This is the cover for a small motor driver on a camera gimbal. Heights count from the metal face that the case stands on. A lower tray of 36 x 40 mm with 3 mm corners ends at 4 mm, and the 32 x 36 x 1.2 mm board rests on it there. The cover must hold the board down. Two M2.5 x 20 screws, 14.5 mm either side of the centre along the 40 mm side, go through everything and need 5 mm of thread in the metal. Plugs up to 4 mm tall stand along both of the board's 36 mm edges, within 30 mm of width, and their leads leave straight outward. Other parts on the board are up to 7 mm tall. Handling and dust are the only loads. 9,000 a year.

Screws 20 mm long with 5 mm in the metal put the cover's top at 15 mm. It is moulded in PC-ABS with 1.5 mm walls and roof, which leaves 8.3 mm over the board for parts of 7 mm.

Each end has an opening 32 mm wide that reaches from the rim to 9.5 mm. The plugs pass with a little to spare, and since the openings start at the rim, the cover drops on after the leads are plugged in.

Two posts come down from the roof round the screws. The plug passage runs straight through the case and cuts them off at 9.5 mm, except for a strip beside each side wall. Those strips go on down to 5.5 mm, over the board's edges and close to the screws that pull them down. Strips that ended at 5.2 mm would only touch a board of 1.2 mm as the rim lands on the tray, and boards vary by 10%, so one of 1.08 mm would stay 0.12 mm loose. Each strip therefore has a rib 4 mm long and 0.5 mm wide, which narrows to 0.1 mm at its tip at 4.95 mm. The screws crush it on the board until the rim closes, by 0.13 mm on a board of 1.08 mm and by 0.37 mm on one of 1.32 mm. Over the thicker board that leaves 0.18 mm of room for the crushed plastic.

Walls and posts have 1° of draft, and the top edges are rounded for handling.

CAD program (build123d, mm):

```python
"""Driver lid."""

from math import radians, tan
from build123d import *

DOWN = (Align.CENTER, Align.CENTER, Align.MAX)
CLEAR = {2.5: 2.7, 3: 3.2, 4: 4.1}
DRAFT = 1


def slope(length, angle=DRAFT):
    return length * tan(radians(angle))


CASE = (36, 40, 15)
CASE_WALL = 1.5
CASE_SPLIT = 4
CASE_SCREW_Y = 14.5
CASE_NOTCH = (32, 5.5)
DRIVER_BOARD = (32, 36, 1.2)
STRIP_END = CASE_SPLIT + DRIVER_BOARD[2] + 0.3  # clears a board that is 10% thick
CRUSH_RIB, CRUSH_RIB_Y = (4, 0.5, 0.1, 0.55), 17  # length, width at root and tip, height


def outline(points, plane=Plane.XY, radius=0):
    """A closed outline on a plane, with its corners rounded if a radius is given."""
    with BuildSketch(plane) as sketch:
        Polygon(*points, align=None)
        if radius:
            fillet(sketch.vertices(), radius)
    return sketch.sketch


def case_notch():
    """The opening for the plugs in each end of the driver's lid."""
    width, height = CASE_NOTCH
    return outline([(-width / 2, CASE_SPLIT), (width / 2, CASE_SPLIT), (width / 2 - 0.5, CASE_SPLIT + height), (0.5 - width / 2, CASE_SPLIT + height)], Plane.YZ)


rim, roof = Plane.XY.offset(CASE_SPLIT), CASE[2] - CASE_WALL
with BuildPart() as part:
    with BuildSketch(rim):
        RectangleRounded(*CASE[:2], 3)
    extrude(amount=CASE[2] - CASE_SPLIT, taper=DRAFT)
    fillet(part.edges().group_by(Axis.Z)[-1], 1.2)
    with BuildSketch(rim):
        RectangleRounded(CASE[0] - 2 * CASE_WALL, CASE[1] - 2 * CASE_WALL, 3 - CASE_WALL)
    extrude(amount=roof - CASE_SPLIT, taper=DRAFT, mode=Mode.SUBTRACT)
    with BuildSketch(Plane((0, 0, roof), x_dir=(1, 0, 0), z_dir=(0, 0, -1))), GridLocations(0, 2 * CASE_SCREW_Y + 2.4, 1, 2):  # bosses that hold the board down
        RectangleRounded(5.6, 7.6, 1.5)
    extrude(amount=roof - STRIP_END, taper=DRAFT)
    extrude(case_notch(), CASE[0], both=True, mode=Mode.SUBTRACT)
    length, root, tip, height = CRUSH_RIB
    for y in (-CRUSH_RIB_Y, CRUSH_RIB_Y):  # ribs under the strips, which the screws crush on the board
        extrude(outline([(y - root / 2, STRIP_END), (y - tip / 2, STRIP_END - height), (y + tip / 2, STRIP_END - height), (y + root / 2, STRIP_END)], Plane.YZ),
                length / 2, both=True)
    with Locations((0, 0, roof)), GridLocations(0, 2 * CASE_SCREW_Y, 1, 2):
        Hole(CLEAR[2.5] / 2)
        Cone(CLEAR[2.5] / 2 + slope(roof), CLEAR[2.5] / 2, roof, align=DOWN, mode=Mode.SUBTRACT)

result = part.part
```
